- Drives the reducer at the base of a robot arm from a motor beside it.
- Datum: end face of the reducer's hollow input shaft, 54 mm outside, 36 mm bore, six M4 threads on 45.
- Toothed belt HTD 5M, 15 mm wide, from a 32-tooth flanged motor pulley. The belt stage must reduce 1.25 to 1.
- A separate 34 mm cable tube, which turns slowly with the arm, runs through the middle.
- Input torque peaks at 5.1 N m; speed up to 2,400 rpm.
- Dry, closed space. 300 a year.

The ratio fixes the teeth: 32 × 1.25 = 40, with a pitch radius of 31.8 mm. At 5.1 N m the belt pulls only 160 N, so aluminium is strong enough and keeps the inertia low. The blank is turned from 6061 and the HTD grooves are milled, 2.1 mm deep with rounded roots and tips.

A 3.5 mm deep recess fits over the 54 mm shaft end and centres the pulley. It leaves 2.2 mm of metal under the grooves. Six M4 screws run through the full 15.5 mm body, between the bore and the teeth. The bore stays at 36 mm, 1 mm clear of the cable tube all round.

The toothed face is 17 mm wide for a 15 mm belt. The motor pulley's flanges guide the belt, so this one has only a low lip on the reducer's side and the belt slips on from the free end.

The part in build123d (millimetres):

```python
"""J1 input pulley."""

import math
from typing import NamedTuple
from build123d import *

LEAD_IN = 0.5
PIN_GRIP = 0.02
LARGE_DOWEL = (5, 12)
PITCH = {3: 0.5, 4: 0.7, 5: 0.8, 6: 1, 8: 1.25}
CLEAR = {3: 3.4, 4: 4.5, 5: 5.5, 6: 6.6, 8: 9}


def polar(r, angle):
    return r * math.cos(math.radians(angle)), r * math.sin(math.radians(angle))


def ring(pcd, count, start=0):
    return [polar(pcd / 2, start + 360 * k / count) for k in range(count)]


def top(z):
    return Plane((0, 0, z), (1, 0, 0), (0, 0, 1))


def under(z):
    return Plane((0, 0, z), (1, 0, 0), (0, 0, -1))


class Holes(NamedTuple):
    """Like holes in one face. kind: drill, tap or ream; blind ones end in the drill's point; sink: a counterbore's diameter and depth; fine: a fine pitch; mouth: a countersink's diameter."""
    at: Plane
    spots: list
    d: float
    depth: float
    kind: str = "drill"
    blind: bool = False
    sink: tuple = None
    fine: float = 0
    mouth: float = 0

    @property
    def pitch(self):
        return self.fine or PITCH.get(self.d, 0)

    @property
    def drill(self):
        return {"drill": self.d, "tap": round(self.d - self.pitch + 0.01, 1), "ream": round(self.d - (0.2 if self.d < 13 else 0.5), 1)}[self.kind]

    @property
    def drilled(self):
        return self.depth + self.blind * {"drill": 0, "tap": 3 * self.pitch, "ream": 1}[self.kind]


def taps(at, spots, d, depth, blind=False):
    return Holes(at, spots, d, depth, "tap", blind)


def turned(points, at=Plane.XY):
    """The body of revolution of (radius, height) corners about the plane's normal; a third number rounds or, if negative, chamfers that corner."""
    with BuildPart() as body:
        with BuildSketch(Plane.XZ):
            add(outline(points))
        revolve(axis=Axis.Z)
    return at.location * body.part


def outline(points):
    with BuildSketch() as shape:
        make_face(Wire.make_polygon([p[:2] for p in points]).edges())
        for x, y, size in (p for p in points if len(p) > 2):
            corner = shape.vertices().sort_by_distance((x, y, 0))[0]
            fillet(corner, size) if size > 0 else chamfer(corner, -size)
    return shape.sketch


def cut(*bodies):
    add(list(bodies), mode=Mode.SUBTRACT)


def drill(*groups):
    for g in groups:
        mouth = [(g.mouth / 2, 0), (g.d / 2, (g.d - g.mouth) / 2)] if g.mouth else [(g.d / 2, 0)]
        points = [(0, 0)] + ([(g.sink[0] / 2, 0), (g.sink[0] / 2, -g.sink[1]), (g.d / 2, -g.sink[1])] if g.sink else mouth) + [(g.d / 2, -g.depth)]
        if g.blind and g.kind != "drill":
            points += [(g.drill / 2, -g.depth), (g.drill / 2, -g.drilled)]
        tool = turned(points + [(0, -g.drilled - 0.3 * g.drill * g.blind)])
        cut(*[g.at.location * Pos(x, y) * tool for x, y in g.spots])


class Reducer(NamedTuple):
    """A closed reducer on its own output bearing; the output face lies on z = 0 and looks up. dowel: it is ordered with a locating hole for that pin."""
    name: str
    ratio: int
    od: float
    flange: float
    pcd: float
    count: int
    screw: int
    body: float
    front: float
    back: float
    out_d: float
    out_spots: list
    out_screw: int
    out_depth: float
    bore: float
    shaft: float
    in_d: float
    in_l: float
    grams: float
    in_pcd: float = 0
    in_screw: int = 0
    dowel: tuple = None
    dowel_angle: float = 0
    set_screw: float = 5

    @property
    def seat(self):
        return self.front + self.flange

    @property
    def length(self):
        return self.seat + self.back + self.in_l

    @property
    def spots(self):
        return ring(self.pcd, self.count, 180 / self.count)

    @property
    def out_taps(self):
        return taps(top(0), self.out_spots, self.out_screw, self.out_depth)

    def dowel_hole(self, at, through=None, hand=1, grip=PIN_GRIP):
        """The reamed hole for the output's dowel, in a face that lies on the output."""
        spot = polar(math.hypot(*self.out_spots[0]), hand * self.dowel_angle)
        return Holes(at, [spot], self.dowel[0] - grip, through or self.dowel[1] / 2, "ream", not through)

    @property
    def in_taps(self):
        return taps(under(-self.length), ring(self.in_pcd, 6), self.in_screw, 5.4)


J1_OUT_R, J1_SPARE_AT, J1_DOWEL_AT = 36, 120, 240  # no key reaches these two places of the J1 output's circle; one takes the dowel
J1_GEAR = Reducer("strain wave reducer size 32 with hollow shaft and raised output, 80 to 1, 118 N m", 80, 147, 11, 132, 12, 5, 115, 14, 32.5, 97, [polar(J1_OUT_R, a) for a in range(0, 360, 30) if a not in (J1_SPARE_AT, J1_DOWEL_AT)], 5, 10, 36, 44, 54, 7, 4360, 45, 4, LARGE_DOWEL, J1_DOWEL_AT)
PULLEY_WEB = 15.5


class Stage(NamedTuple):
    """A toothed belt from the input pulley, on the origin, to the motor pulley on +x."""
    pitch: int
    teeth: int
    wheel: int
    pinion: int

    @property
    def form(self):
        """Belt width, back and land off the pitch line, height and radius of its teeth, pulley face, flange, hub length."""
        return {5: (15, 1.17, 0.57, 2.06, 1.49, 17, 1.5, 8), 3: (9, 0.8, 0.38, 1.17, 0.87, 10.3, 1.2, 7.5)}[self.pitch]

    @property
    def groove(self):
        """Depth, radius and tip radius of an HTD pulley's groove."""
        return {5: (2.1, 1.6, 0.5), 3: (1.25, 1, 0.3)}[self.pitch]

    def radius(self, teeth):
        return teeth * self.pitch / (2 * math.pi)

    @property
    def centres(self):
        r1, r2, c = self.radius(self.wheel), self.radius(self.pinion), self.teeth * self.pitch / 2
        for _ in range(30):
            a = math.asin((r1 - r2) / c)
            c = (self.teeth * self.pitch - r1 * (math.pi + 2 * a) - r2 * (math.pi - 2 * a)) / (2 * math.cos(a))
        return c

    @property
    def lean(self):
        return math.asin((self.radius(self.wheel) - self.radius(self.pinion)) / self.centres)

    @property
    def phases(self):
        """The turn of each pulley that lays a groove under a belt tooth."""
        start = math.pi / 2 - self.lean
        turns = start - self.pitch / 2 / self.radius(self.wheel), start - (self.pitch / 2 - self.centres * math.cos(self.lean)) / self.radius(self.pinion)
        return math.degrees(turns[0]) % (360 / self.wheel), math.degrees(turns[1]) % (360 / self.pinion)


J1_BELT = Stage(5, 64, 40, 32)


class Round(NamedTuple):
    """A turned piece: (radius, height) corners of its outside and of its inside, both from the bottom up; grooves (radius, low, high), flutes (radius, height, arc radius) and holes."""
    outside: list
    inside: list
    holes: tuple = ()
    grooves: tuple = ()
    flutes: tuple = ()


def lathe_piece(sizes):
    with BuildPart() as piece:
        with BuildSketch(Plane.XZ):
            add(outline(sizes.outside + sizes.inside[::-1]))
            for r, low, high in sizes.grooves:
                with Locations((r, low)):
                    Rectangle(10, high - low, align=Align.MIN, mode=Mode.SUBTRACT)
            for r, z, arc in sizes.flutes:
                with Locations((r + arc, z)):
                    Circle(arc, mode=Mode.SUBTRACT)
        revolve(axis=Axis.Z)
        drill(*sizes.holes)
    return piece.part


def clearance(g, at, depth, sink=None):
    return Holes(at, g.spots, CLEAR[g.d], depth, sink=sink)


C = -LEAD_IN


def wheel_blank(stage, gear):
    tip, teeth_low = stage.radius(stage.wheel) - stage.form[2], PULLEY_WEB - stage.form[0] - 2
    return Round([(tip + 0.8, -3.5), (tip + 0.8, teeth_low), (tip, teeth_low), (tip, PULLEY_WEB)],
                 [(gear.in_d / 2, -3.5, C), (gear.in_d / 2, 0), (gear.bore / 2, 0), (gear.bore / 2, PULLEY_WEB, C)], [clearance(gear.in_taps, top(PULLEY_WEB), PULLEY_WEB)])


def groove_centres(stage, teeth):
    """The tip radius of an HTD pulley, the centre of the groove on its +x, and that of the round beside it."""
    depth, groove_r, round_r = stage.groove
    tip = stage.radius(teeth) - stage.form[2]
    a, b = tip - depth + groove_r, tip - round_r
    return tip, Vector(a, 0), Vector(*polar(b, math.degrees(math.acos((a * a + b * b - (groove_r + round_r) ** 2) / (2 * a * b)))))


def toothed(stage, teeth):
    (depth, groove_r, round_r), (tip, groove_at, round_at) = stage.groove, groove_centres(stage, teeth)
    flank, land = groove_at + (round_at - groove_at).normalized() * groove_r, round_at.normalized() * tip
    corner = round_at + (flank + land - round_at * 2).normalized() * round_r
    low_flank, low_corner, low_land = [Vector(p.X, -p.Y) for p in (flank, corner, land)]
    arcs = [(low_land, low_corner, low_flank), (low_flank, Vector(tip - depth, 0), flank), (flank, corner, land), (land, Vector(*polar(tip, 180 / teeth)), low_land.rotate(Axis.Z, 360 / teeth))]
    with BuildSketch() as shape:
        make_face([Edge.make_three_point_arc(*[p.rotate(Axis.Z, 360 * k / teeth) for p in arc]) for k in range(teeth) for arc in arcs])
    return shape.sketch


stage = J1_BELT
gear = J1_GEAR

with BuildPart() as pulley:
    add(lathe_piece(wheel_blank(stage, gear)))
    with BuildSketch(top(PULLEY_WEB)):
        Circle(stage.radius(stage.wheel) + 2)
        add(toothed(stage, stage.wheel), mode=Mode.SUBTRACT)
    extrude(amount=-stage.form[0] - 2, mode=Mode.SUBTRACT)

result = pulley.part
```
